Background: an iron sleeve carries the worm shaft of a rotary table and turns a quarter turn in the body's bore. A key holds it against outward movement. This part holds it against inward movement, and draws it up against the key so that no play is left.

Requirements, measured outward from the body's flat end face:

- The sleeve has an M35 x 1.5 thread from 0.5 to 9.5 mm. The body's bore is chamfered to 36 mm at the face.
- Another ring, 42 mm across, starts at 9.5 mm and must not be touched.
- The sleeve's axis is 29 mm above the machine's bed.
- Inward thrust is up to 890 N, and the part slides on the face as the sleeve turns.
- The setting is made at assembly and must hold. Oil and chips are about.
- 1,500 are needed a year.

Adjustment against a face calls for a threaded ring. It is turned from free-cutting steel and blackened. At 8.5 mm it is as thick as the space allows with 1 mm left before the next ring, and it holds about five turns of thread.

The 44 mm outside stays well above the bed. Between the chamfers the ring bears on the body from 36 to 43 mm diameter, about 430 mm², so 890 N gives 2 MPa on a face that has to slide.

A radial M4 hole takes a brass-tipped set screw that locks the ring at any angle and spares the thread. For tightening there are two 4 mm holes in the rim for a hook spanner. They are 2.4 mm deep, and even the drill's point stays inside the 4.5 mm wall.

CAD program (CadQuery, mm):

```python
"""Collar. Screwed up to the boss, it draws the carrier against its key, so that the worm's thrust has no play."""

from math import radians, tan
import cadquery as cq

EDGE = 0.5  # usual chamfer
CARRIER_D = 35
SPANNER_D = 4
COLLAR_D, COLLAR_T = 44, 8.5
HOOK_ANGLES = (-70, -140)
HOOK_DEEP = 2.4


def drilled(d, depth, point=140):
    """A blind hole with the drill's point, inward along X from the collar's rim."""
    r = COLLAR_D / 2
    tip = depth + d / 2 / tan(radians(point / 2))
    return (
        cq.Workplane("XY", origin=(0, 0, COLLAR_T / 2))
        .polyline([(r, 0), (r - tip, 0), (r - depth, d / 2), (r, d / 2)])
        .close()
        .revolve(360, (0, 0, 0), (1, 0, 0))
    )


collar = (
    cq.Workplane("XY")
    .circle(COLLAR_D / 2)
    .circle(CARRIER_D / 2)
    .extrude(COLLAR_T)
    .edges("%CIRCLE")
    .chamfer(EDGE)
)
collar = collar.cut(
    cq.Workplane("YZ", origin=(0, 0, COLLAR_T / 2)).circle(4 / 2).extrude(COLLAR_D)
)
for angle in HOOK_ANGLES:
    collar = collar.cut(
        drilled(SPANNER_D, HOOK_DEEP, 118).rotate((0, 0, 0), (0, 0, 1), angle)
    )

result = collar
```
